The hip arm of a children's walking frame swings on a steel pivot, and the aluminium of the arm must not run on it. Design the bearing between them.

The pivot is 7.92 mm across. The arm's hub is 8 mm thick and 30 mm across; its hole can be reamed to suit you, up to 12 mm. Plastic washers slide on both faces of the hub, so nothing may stand proud of either. They also take the sideways tilt of the leg.

When the hip meets its stop, the pivot pushes on the bearing with 1.7 kN. In walking the arm swings at up to 200°/s, for a million strides, with grease but no seal. We need 400 a year.

Motion is slow: 200°/s on a 4 mm radius is only 14 mm/s. A plain bush is enough, and needs no seal. With 8 mm of length on an 8 mm bore, 1.7 kN makes 27 MPa, which greased phosphor bronze carries.

I turn it from bar. The wall is 1 mm, so the arm needs only a 10 mm hole and keeps its metal round the hub. The outside is 10.05 mm for a press fit, with a taper over the first 0.4 mm that starts at 9.7 mm and leads it in straight.

It has no flange, and it is exactly as long as the hub is thick, so both washers run on a flat face. Pressing closes the bore slightly; it is reamed to 8 mm again in the arm. That leaves 0.08 mm of play on the pivot, which lets the washers take the tilt before the bush's edges do.

The part in build123d (millimetres):

```python
"""Hip bush."""

from build123d import *

BAR_T = 3
HIP_T = 8
PIVOT_D = 8
BUSH_D, BUSH_PRESS = 10, 0.05  # the arm's hole, and how much wider the bronze bush is; it is reamed again once it is pressed in, and greased
PIVOT_BUSH, HIP_BUSH = ([(BUSH_D / 2 - 0.15, -t), ((BUSH_D + BUSH_PRESS) / 2, 0.4 - t), ((BUSH_D + BUSH_PRESS) / 2, 0)] for t in (BAR_T, HIP_T))
profile = HIP_BUSH
bore = PIVOT_D

with BuildPart() as part:
    with BuildSketch(Plane.XZ):
        Polygon((bore / 2, profile[0][1]), *profile, (bore / 2, profile[-1][1]), align=None)
    revolve(axis=Axis.Z)

result = part.part
```
